The robot stands on two of these; turned inward 90°, they close into the round base of a 32 diameter case. Datum: ankle axis (along y), foot standing, x outward, z up, mm.
- Case's centre plane: x −12.85 when standing, and at z −12.85 on the foot once folded. The two soles face each other there.
- Folded, the case's underside lies against the foot's inner side, at x −3.4.
- Leg: 11.6 wide, curved outside to radius 16 about x −12.85.
- A plate carries the foot on the ankle: 0.9 thick, radius 15.2 about z −12.85, lower edge z −11.85, flush at x −3.15. Its ST2.2 screw drives outward at z −6.5, from a seat that ends at x −1.25.
- The toy's weight, up to 1.5 N, may lie 8 behind the ankle.
- Low mass matters; 200,000 a year.

One shape has to be a foot and half a base, so it is half a disc of radius 16, standing on its cut edge. That gives a sole 32 long, which reaches 16 back, twice the 8 that the balance asks for. The sole is at z −12.65, which leaves 0.2 to the centre plane when folded.

At 9.9 thick, a solid half disc in zinc would weigh about 26 g. It is cored from the inner side to walls of about 1.1, which the plate then closes in a rebate.

A boss rises from the outer wall to meet the plate's screw seat. A notch 12 wide lets the leg in, and its bottom follows the leg's curve with 0.2 to spare.

The sole has no draft, so the foot stands flat; that takes a slide in the die. Its outer edge has a small chamfer, which leads one folded foot past the other.

The part in build123d (millimetres):

```python
"""Foot."""

from functools import cache
from math import radians, tan
from build123d import *

R = 16  # body, lid, visor and feet
PLAY, GAP = 0.1, 0.2  # a side in forks and channels, and where one piece swings past another
SKIN = 1
CORNER, LEAD_IN = 0.5, 0.3  # inside the castings, and on what is pushed together
DRAFT, CORE_DRAFT, SLIDE_DRAFT = 1, 0.8, 0.55  # degrees: as a rule, on deep cores, on faces that guide
SLOPE, CORE_SLOPE, SLIDE_SLOPE = (tan(radians(angle)) for angle in (DRAFT, CORE_DRAFT, SLIDE_DRAFT))
PILOT_DEPTH, PILOT_LEAD, BOSS_D, SEAT_T = 5.2, 0.15, 4.4, 1.9
ZINC_PILOT = (2, SLIDE_SLOPE)
ANKLE_X = 12.85
LEG_W = 11.6
LEG_BACK = 1.4
FOOT_T, FOOT_IN, FOOT_CHAMFER = 9.9, 3.15, 0.8
SOLE = ANKLE_X - GAP  # folded, the soles face each other across the centre line
FOOT_WALL, PLATE_R, PLATE_T, FOOT_SCREW_Z = 1.1, 15.2, 0.9, -6.5
UP = (Align.CENTER, Align.CENTER, Align.MIN)
DOWN = (Align.CENTER, Align.CENTER, Align.MAX)
CUT, KEEP = Mode.SUBTRACT, Mode.INTERSECT
FAR = 50  # past every piece


def prism(plane, corners, half=FAR, mode=Mode.ADD):
    """An outline, drawn out to both sides of its plane."""
    with BuildSketch(plane) as outline:
        Polygon(*corners, align=None)
    extrude(outline.sketch, half, both=True, mode=mode)


def pilot_hole(plane, pilot, depth=PILOT_DEPTH):
    """A cored hole with a lead-in, in which a tapping screw forms its thread."""
    r, slope = pilot[0] / 2, pilot[1]
    with Locations(plane):
        Cone(r - depth * slope, r, depth, align=DOWN, mode=CUT)
        Cone(r - PILOT_LEAD, r + PILOT_LEAD, 2 * PILOT_LEAD, align=DOWN, mode=CUT)


def foot_disc(x0, x1, r0, r1, mode=Mode.ADD):
    """A drafted round about the foot's centre, from x0 out to x1."""
    with Locations(Plane((x0, 0, -ANKLE_X), z_dir=(1, 0, 0), x_dir=(0, 0, -1))):
        Cone(r0, r1, x1 - x0, align=UP, mode=mode)


@cache
def foot_room():
    """The hollow of the foot, with the plate's rebate and the leg's notch."""
    inner, seat, floor = -FOOT_IN, PLATE_T - FOOT_IN, FOOT_T - FOOT_IN - SKIN
    notch, lean, sole = LEG_W / 2 + GAP, (floor - seat) * SLOPE, FOOT_WALL - SOLE
    with BuildPart() as rebate:
        with BuildSketch(Plane.YZ.offset(inner)):
            add(plate_outline(PLAY))
        extrude(amount=PLATE_T)
    with BuildPart() as opening:
        # its floor follows the leg's curve
        with BuildSketch(Plane.XY.offset(-LEG_BACK)):
            Polygon((inner, -notch - FOOT_IN * SLOPE), (FOOT_IN, -notch + FOOT_IN * SLOPE), (R, 0),
                    (FOOT_IN, notch - FOOT_IN * SLOPE), (inner, notch + FOOT_IN * SLOPE), align=None)
            with Locations((-ANKLE_X, 0)):
                Circle(R + GAP, mode=KEEP)
        extrude(amount=R)
    with BuildPart() as room:
        foot_disc(seat, floor, R - FOOT_WALL, R - FOOT_WALL - lean)
        prism(Plane.XZ, [(seat, sole), (floor, sole + lean), (floor, R), (seat, R)], mode=KEEP)
        fillet(room.edges() - room.faces().sort_by(Axis.X)[0].edges(), CORNER)
        with Locations(Plane((inner + SEAT_T, 0, FOOT_SCREW_Z), z_dir=(1, 0, 0))):
            Cone(BOSS_D / 2, BOSS_D / 2 + FOOT_T * 2 * SLOPE, FOOT_T, align=UP, mode=CUT)
        add([rebate.part, opening.part])
    return room.part


def plate_outline(grow):
    """The foot's plate, seen along the foot's axis."""
    with BuildSketch() as outline:
        with Locations((0, -ANKLE_X)):
            Circle(PLATE_R + grow)
        with Locations((0, R - PLATE_R - SOLE - grow)):
            Rectangle(FAR, FAR, align=(Align.CENTER, Align.MIN), mode=KEEP)
    return outline.sketch


@cache
def make_foot():
    """Half of the case's base, standing on its cut edge."""
    inner, outer = -FOOT_IN, FOOT_T - FOOT_IN
    with BuildPart() as foot:
        foot_disc(inner, outer, R, R - FOOT_T * SLIDE_SLOPE)
        chamfer(foot.faces().sort_by(Axis.X)[-1].edges(), FOOT_CHAMFER)
        # the sole's chamfer leads one folded foot past the other
        prism(Plane.XZ, [(inner, -SOLE), (outer - LEAD_IN, -SOLE), (outer, LEAD_IN - SOLE), (outer, R), (inner, R)], mode=KEEP)
        add(foot_room(), mode=CUT)
        pilot_hole(Plane((inner + SEAT_T, 0, FOOT_SCREW_Z), z_dir=(-1, 0, 0)), ZINC_PILOT)
    return foot.part


result = make_foot()
```
